At the lower end of a pump's magnetically floating shaft, a steel disc has to be held against a shoulder. The part that holds it must also give a speed pickup something to count. Distances are downward from the disc's lower face.

- Shaft: M10 x 1.5 male thread, ending at 10.4 mm.
- Surroundings: a fixed magnet with a 28 mm bore.
- Displacement sensor: on the axis, 8 mm across, reading the shaft's end from 0.5 mm. The shaft's end must stay the nearest surface to it.
- Speed pickup: magnetic, 5 mm across, centred 10.5 mm off the axis, tip at 10.9 mm.
- Load: the disc can be pulled down with 300 N.
- Speed: 32,500 rpm, so the part must be symmetrical. It is removed once after balancing, then refitted to a mark and secured with thread locker.
- Quantity: 400 a year, in dry nitrogen.

One nut does both jobs if its outline changes under the pickup. It is turned to 24 mm diameter, then milled with two opposite flats 19 mm apart. The pickup sits 10.5 mm off the axis: the round parts reach 12 mm and cover its centre, while the flats stop at 9.5 mm and uncover it. That gives two pulses a turn. Being opposite, the flats keep the nut in balance, and a spanner fits them.

A magnetic pickup needs magnetic steel, so the material is stainless 420.

The nut is 10 mm high and ends 0.4 mm short of the shaft's end, so the displacement sensor still sees the shaft first. It passes the pickup at 0.9 mm and has 2 mm of room a side in the magnet. Over that height the thread has more than six turns, and half of it metal at the 9 mm pitch diameter, and the disc's 300 N puts only about 300/(π × 9 × 10 / 2) = 2.1 MPa of shear on it.

The model, in CadQuery:

```python
"""Shaft nut."""

import cadquery as cq

SHAFT_THREAD = 10
SHAFT_NUT_R = 12
SHAFT_NUT_H = 10
SHAFT_NUT_AF = 19

result = (
    cq.Workplane("XY")
    .circle(SHAFT_NUT_R)
    .circle(SHAFT_THREAD / 2)
    .extrude(SHAFT_NUT_H)
    .intersect(cq.Workplane("XY").box(3 * SHAFT_NUT_R, SHAFT_NUT_AF, 3 * SHAFT_NUT_H))  # the speed sensor counts the flats
)
```
